A 32 mm cable hose leaves a robot's turning column for its swinging link. This part holds the clamp that grips the hose there. The datum is the middle one of the column's threads: x to the right, y to the rear, z up.

- Column: five M5 threads in a row along x, 34 mm apart, in a nearly level face.
- Clamp: 52 mm wide; its front face lies at y = 14, with two M5 threads at x = 19 and 45, z = 36.
- The hose passes forward through the clamp with its centre at x = 34, z = 71 on the clamp's front face, and heads about 18° to the right and 15° down. It is laid in from above and must not touch an edge.
- Keep the loop outside from slipping sideways off its place.
- Allow for a tug of 150 N, over and over.
- 30 a year.

The threads lie level and the clamp's face stands upright, so one 90° bend in 3 mm sheet does the job. The foot, 164 × 16 mm before the bend, takes five screws. DC01 bends readily with a 3 mm inside radius.

The tug acts 71 mm up: 150 × 0.071 = 10.7 N m. It comes in by two screws 26 mm apart, 30 mm above the bend. Spreading at 45° to either side, it reaches 26 + 2 × 30 = 86 mm of the upright's 164 mm foot. There it makes about 83 MPa. At the height of the screws the lever is only 71 − 36 = 35 mm, which leaves 5.3 N m, and the clamp's face backs the sheet across 52 mm. Less the two 5.5 mm holes, that makes about 85 MPa. Both are low enough for a load that repeats: DC01 bears some 110 MPa back and forth.

The upright is cut as a wide fork. Its notch is open at the top, so the hose drops in, and the floor lies just under 8 mm below the slanting hose. The clamp keeps the loop in its place: it grips the hose right behind the sheet, so the hose can't shift sideways in the notch. The horn on either side, about 30 mm from the hose, stands level with the clamp's mouth and doesn't hold the loop farther out, where it can still sway. The corners of the notch and horns are rounded to 8 mm to spare the hose. The clamp sits behind the notch, on two screws from the front.

CAD program (FreeCAD, mm):

```python
"""Hose bracket. Its origin lies 8 mm behind the brief's datum: y is 8 less here than there."""

import math
import FreeCAD as App
import Part
from FreeCAD import Vector

X, Y, Z = Vector(1, 0, 0), Vector(0, 1, 0), Vector(0, 0, 1)
CLEARANCE = {5: 5.5}


def both(v, about=0):
    return about - v, about + v


def row(count, step, about=0):
    return [about + step * (k - (count - 1) / 2) for k in range(count)]


BRACKET_HALF, BRACKET_FOOT, BRACKET_T = 82, 16, 3
BRACKET_R = BRACKET_T  # inside radius of the bend
BRACKET = [(-82, 0), (82, 0), (82, 8), (100, 16), (100, 92), (78, 92), (78, 40), (0, 40), (-16, 62), (-16, 100), (-38, 100), (-48, 68), (-74, 28),
           (-82, 8)]
CLAMP_AT = Vector(32, 2 * BRACKET_T, 36)  # behind the bracket's notch

pivot = BRACKET_T + BRACKET_R


def section(y, z):
    return Vector(-BRACKET_HALF, y, z)


def bend(radius):
    """The middle of the bend's arc of that radius."""
    return section(radius * math.sin(math.pi / 4), pivot - radius * math.cos(math.pi / 4))


# Foot and bend
foot = Part.Face(Part.Wire([
    Part.LineSegment(section(-BRACKET_FOOT, 0), section(0, 0)).toShape(),
    Part.Arc(section(0, 0), bend(pivot), section(pivot, pivot)).toShape(),
    Part.LineSegment(section(pivot, pivot), section(BRACKET_R, pivot)).toShape(),
    Part.Arc(section(BRACKET_R, pivot), bend(BRACKET_R), section(0, BRACKET_T)).toShape(),
    Part.LineSegment(section(0, BRACKET_T), section(-BRACKET_FOOT, BRACKET_T)).toShape(),
    Part.LineSegment(section(-BRACKET_FOOT, BRACKET_T), section(-BRACKET_FOOT, 0)).toShape(),
])).extrude(X * (2 * BRACKET_HALF))

# Upright, with all corners rounded but those next to the bend
points = [Vector(x, BRACKET_R, pivot + z) for x, z in BRACKET]
upright = Part.Face(Part.makePolygon(points + points[:1])).extrude(Y * BRACKET_T)
corners = [e for e in upright.Edges if e.BoundBox.YLength > BRACKET_T / 2 and e.CenterOfMass.z > pivot + 10]
upright = upright.makeFillet(8, corners)

bracket = foot.fuse(upright).removeSplitter()

# Clearance holes for the bracket's and the clamp's screws
radius, depth = CLEARANCE[5] / 2, BRACKET_T + 1
holes = [Part.makeCylinder(radius, depth, Vector(x, -BRACKET_FOOT / 2, -0.5), Z) for x in row(5, 34)]
holes += [Part.makeCylinder(radius, depth, Vector(x, BRACKET_R - 0.5, CLAMP_AT.z), Y) for x in both(13, CLAMP_AT.x)]

result = bracket.cut(holes)
Part.show(result)
```
